- Joins a leg bracket to the side girder of a welding table, so that the leg can be taken off.
- The girder is 12 mm steel plate and can be tapped. Between its windows a solid strip is free, 150 mm wide and 280 mm high.
- The bracket has two upright cheeks, each 8 mm thick and 245 mm high where they meet this part, with outer faces 110 mm apart. They are welded square to this part.
- The leg stands 338 mm out from the girder's face.
- Load: up to 4 kN upward at the leg, on an uneven floor.
- It can be fastened only from the cheeks' side, between them.
- Painted steelwork in a welding hall; forty a year.

The leg's push tries to pull the lower edge off the girder: 4 kN × 338 mm = 1.35 kN m. The part is a flat flange in S355, like a base plate on its side, and the laser cuts it to size.

It is as high as the cheeks are there, 245 mm, so they are welded along their whole edge. At 120 mm wide it stands 5 mm out on each side of them, which gives a ledge for the outer weld. It is 8 mm thick, the same as the cheeks.

Six 13.5 mm holes take M12 screws in three rows, 30 mm from each end and in the middle. Turning about the top edge, the lowest pair takes about 2.3 kN a screw, which is light for M12 in a 12 mm thread. The columns are 56 mm apart, so the heads clear the cheeks by 10 mm.

The part in FreeCAD (millimetres):

```python
"""Front back plate, drawn lying flat: +y is up, and its lower edge is at y = 775."""

import FreeCAD as App
import Part
from FreeCAD import Vector

CLEAR = {3: 3.4, 4: 4.5, 6: 6.6, 8: 9, 10: 11, 12: 13.5, 16: 17.5}  # ISO 273 medium
TABLE_T = 12
GIRDER_Y = 115
BRACKET_T = 8
LEG_BRACKET_W = 110
FRONT_BRACKET = (-2715, GIRDER_Y + TABLE_T, 775, 1020, 716)  # x, mounting face, bottom, top, top of the leg
BRACKET_BOLTS = (56, 30)
SIDES = (-1, 1)


def bracket_bolts(x, face, bottom, top, leg):
    apart, margin = BRACKET_BOLTS
    return [(x + side * apart / 2, z) for side in SIDES for z in (bottom + margin, (bottom + top) / 2, top - margin)]


def make_bracket_back(x, face, bottom, top, leg):
    width = LEG_BRACKET_W + 10
    back = Part.makeBox(width, top - bottom, BRACKET_T, Vector(-width / 2, bottom, 0))
    holes = [
        Part.makeCylinder(CLEAR[12] / 2, BRACKET_T + 2, Vector(bolt_x, bolt_y, -1))
        for bolt_x, bolt_y in bracket_bolts(0, face, bottom, top, leg)
    ]
    return back.cut(holes)


result = make_bracket_back(*FRONT_BRACKET)
Part.show(result)
```
